We need the fixed half of a display hand's wrist joint, 120 a year. It drops into the stand's plastic neck: a 46 mm bore, 4 mm deep, above a step, and a 40 mm bore below it, with a 0.5 mm chamfer at its mouth. Take that step as datum. Three M3 x 10 flat-point set screws point inward 3 mm below it, at -127°, -7° and 113°, their outer ends flush with the neck's 53 mm outside.

A plain bush, 23 mm outside with a 26 mm flange, goes in from above; its flange seats at +4 mm. A 30 mm thrust washer runs against your underside at -13 mm.

The hand's plug turns above, its underside at +5 mm. From it hang a 2 mm stop pin at 18.5 mm radius (angle 160°, end at +2.5 mm) and three spring plungers at 15.2 mm radius (0°, 180°, 270°), with 2.5 mm balls pressing 12 to 22 N. The hand must click every 15° and stop at 175° each way. Dry, indoors.

The balls press on points and cross them at every demonstration, so the face must be hard. I turn the socket from 16MnCr5, case-harden it, and grind face and seat.

A 45.7 mm head rests on the neck's step, and a 39.9 mm body reaches down to the washer. The top face lies at +4.5 mm, 0.5 mm under the plug. It has 24 dimples, 90° cones 1.8 mm across. The plungers sit at multiples of 15°, so all three balls seat together.

The stop pin runs in a track 2.5 mm wide and deep, which leaves 0.5 mm under its end. The track goes almost all the way round; about 1.2 mm of steel between its ends forms both stops.

Three 3.1 mm blind holes take the set screws, which seat in the drill's cone. They end well short of the 23 mm bore, so the screws can't squeeze the bush.

The part in CadQuery (millimetres):

```python
"""Wrist socket. Z points up, and the neck's step, the brief's datum, lies at z = 73."""

import math
import cadquery as cq

NECK_D = 53
NECK_Z = 60
DOME_THROAT_D = 40
NECK_SCREW_Z, NECK_SCREW_L, NECK_SCREW_ANGLES = 70, 10, (-127, -7, 113)
NECK_SCREW_DRILL_D = 3.1
COLLAR_Z = 78
SOCKET_D, SOCKET_STEP, SOCKET_TOP = 46, 73, 77.5
WRIST_BUSH_D, WRIST_BUSH_FLANGE_D, WRIST_BUSH_FLANGE = 23, 26, 1
WRIST_RANGE, WRIST_STOP_R, WRIST_STOP_ANGLE = 175, 18.5, 160
DOWEL_D, TRACK_W, TRACK_DEEP = 2, 2.5, 2.5  # a stop pin and the track that it runs in
DETENT_R = 15.2
DETENTS = 24
DIMPLE_D = 1.8


def polar(r, angle):
    return (r * math.cos(math.radians(angle)), r * math.sin(math.radians(angle)))


SOCKET_R, SOCKET_BODY_R = SOCKET_D / 2 - 0.15, DOME_THROAT_D / 2 - 0.05
SCREW_DEPTH = NECK_SCREW_L - (NECK_D / 2 - SOCKET_BODY_R) - 0.24
TRACK_HALF = WRIST_RANGE - math.degrees((TRACK_W - DOWEL_D) / 2 / WRIST_STOP_R)

socket = (
    cq.Workplane("XZ")
    .moveTo(SOCKET_BODY_R - 0.5, NECK_Z)
    .lineTo(SOCKET_BODY_R, NECK_Z + 0.5)
    .lineTo(SOCKET_BODY_R, SOCKET_STEP - 0.5)
    .threePointArc(
        (SOCKET_BODY_R + 0.5 - 0.5 * math.sqrt(0.5), SOCKET_STEP - 0.5 + 0.5 * math.sqrt(0.5)),
        (SOCKET_BODY_R + 0.5, SOCKET_STEP),
    )
    .lineTo(SOCKET_R - 0.3, SOCKET_STEP)
    .lineTo(SOCKET_R, SOCKET_STEP + 0.3)
    .lineTo(SOCKET_R, SOCKET_TOP - 0.3)
    .lineTo(SOCKET_R - 0.3, SOCKET_TOP)
    .lineTo(WRIST_BUSH_FLANGE_D / 2 + 0.2, SOCKET_TOP)
    .lineTo(WRIST_BUSH_FLANGE_D / 2 + 0.2, COLLAR_Z - WRIST_BUSH_FLANGE)
    .lineTo(WRIST_BUSH_D / 2 + 0.5, COLLAR_Z - WRIST_BUSH_FLANGE)
    .lineTo(WRIST_BUSH_D / 2, COLLAR_Z - WRIST_BUSH_FLANGE - 0.5)
    .lineTo(WRIST_BUSH_D / 2, NECK_Z)
    .close()
    .revolve(360, (0, 0), (0, 1))
)

# the stop pin's track
track_in, track_out = WRIST_STOP_R - TRACK_W / 2, WRIST_STOP_R + TRACK_W / 2
track_start, track_end = WRIST_STOP_ANGLE - TRACK_HALF, WRIST_STOP_ANGLE + TRACK_HALF
track = (
    cq.Workplane("XY", origin=(0, 0, SOCKET_TOP))
    .moveTo(*polar(track_out, track_start))
    .threePointArc(polar(track_out, WRIST_STOP_ANGLE), polar(track_out, track_end))
    .tangentArcPoint(polar(track_in, track_end), relative=False)
    .threePointArc(polar(track_in, WRIST_STOP_ANGLE), polar(track_in, track_start))
    .tangentArcPoint(polar(track_out, track_start), relative=False)
    .close()
    .extrude(-TRACK_DEEP)
)
socket = socket.cut(track)

dimple = cq.Solid.makeCone(DIMPLE_D / 2, 0, DIMPLE_D / 2, dir=cq.Vector(0, 0, -1))
dimples = (
    cq.Workplane("XY", origin=(0, 0, SOCKET_TOP))
    .polarArray(DETENT_R, 0, 360, DETENTS)
    .eachpoint(lambda loc: dimple.moved(loc))
)
socket = socket.cut(dimples)

# the neck screws seat in the drill's cone
drill = (
    cq.Workplane("XZ", origin=(0, 0, NECK_SCREW_Z))
    .polyline([
        (SOCKET_BODY_R, 0),
        (SOCKET_BODY_R, NECK_SCREW_DRILL_D / 2),
        (SOCKET_BODY_R - SCREW_DEPTH, NECK_SCREW_DRILL_D / 2),
        (SOCKET_BODY_R - SCREW_DEPTH - 0.3 * NECK_SCREW_DRILL_D, 0),
    ])
    .close()
    .revolve(360, (0, 0), (1, 0))
)
for angle in NECK_SCREW_ANGLES:
    socket = socket.cut(drill.rotate((0, 0, 0), (0, 0, 1), angle))

result = socket
```
